An inflatable survey-boat float ends in an open fabric nose. This part closes it and is the first thing to touch a quay or a stone.

Measured along the nose's axis from the part's open end:
- The nose is a cone of 10.5° half angle, 62.1 mm across at 0 and 58.7 mm at 9 mm, where it is cut square. Its skin is 0.8 mm coated fabric.
- The air inside is at 0.25 bar and pushes the part off with about 68 N, all day.
- The joint must be airtight and last in sun and brackish water.
- Little weight, as it sits at the very tip.
- 20 a year.

At 20 a year a mould isn't worth making, so I turn it from PVC bar, which bonds well to coated fabric once roughened and primed. The socket follows the nose's taper with 0.1 mm all round for the adhesive. It is 9.1 mm deep and gives about 1,700 mm² of bond, so the 68 N amounts to only 0.04 MPa.

Behind the socket I bore a hollow of 52 mm, 20 mm deep from the mouth. It saves weight and leaves a shoulder about 3.4 mm wide for the fabric's cut edge to land on. The end that takes the knocks stays 12 mm thick, or 6 under the small dimple in its face. The hollow is wider than this 46 mm end, though, so only a ring 3 mm thick joins it to the wall. A knock of 1,000 N would shear that ring with 2.3 MPa, which PVC bears easily. Outside, the cap steps down from 67 to 59 to 46 mm, with 2 mm radii on the edges. The thinnest place, between socket and first step, is about 2 mm.

CAD program (build123d, mm):

```python
"""Tip cap."""

from math import cos, hypot, radians, tan
from build123d import *

FLOAT_R = 90
BOW_X = -725
KNEE_X = -374
NOSE_RISE, NOSE_TAPER = 15, 10.5
CAP_STEPS = ((67, 11), (59, 23), (46, 32))  # tip cap: diameter, and how far it reaches from the mouth
CAP_SOCKET, CAP_DIMPLE_D, CAP_DIMPLE = 9, 10, 6
CAP_HOLLOW = (52, 20)  # diameter, and depth from the mouth
LOW = (Align.CENTER, Align.CENTER, Align.MIN)
HIGH = (Align.CENTER, Align.CENTER, Align.MAX)
CUT = Mode.SUBTRACT


def outline(plane, points):
    """A flat face through points of that plane."""
    return Face(Wire.make_polygon([plane.from_local_coords((u, v, 0)) for u, v in points]))


def turned(points):
    """A half section (radius, z), to be revolved about z."""
    return outline(Plane.XZ, points)


CAP_MOUTH = (KNEE_X - BOW_X) / cos(radians(NOSE_RISE)) - CAP_STEPS[-1][1] - 5  # along the nose's axis from the knee, where it leaves the float's own axis


def cone_r(along):
    """Radius of the nose's cone, so far along its axis from the knee."""
    return FLOAT_R / cos(radians(NOSE_TAPER)) - along * tan(radians(NOSE_TAPER))


CAP_BORE = [(cone_r(CAP_MOUTH + z) + 0.1, z) for z in (0, CAP_SOCKET + 0.1)]
CAP_EDGE = 2

(d1, z1), (d2, z2), (d3, z3) = CAP_STEPS
with BuildPart() as cap:
    revolve(turned([(0, CAP_BORE[1][1]), *CAP_BORE[::-1], (d1 / 2, 0), (d1 / 2, z1), (d2 / 2, z1), (d2 / 2, z2), (d3 / 2, z2), (d3 / 2, z3), (0, z3)]), Axis.Z)
    fillet([e for e in cap.edges().filter_by(GeomType.CIRCLE) if any(hypot(e.radius - d / 2, e.arc_center.Z - z) < 0.01 for d, z in CAP_STEPS)], CAP_EDGE)
    with Locations((0, 0, z3)):
        Cylinder(CAP_DIMPLE_D / 2, CAP_DIMPLE, align=HIGH, mode=CUT)
    Cylinder(CAP_HOLLOW[0] / 2, CAP_HOLLOW[1], align=LOW, mode=CUT)

result = cap.part
```
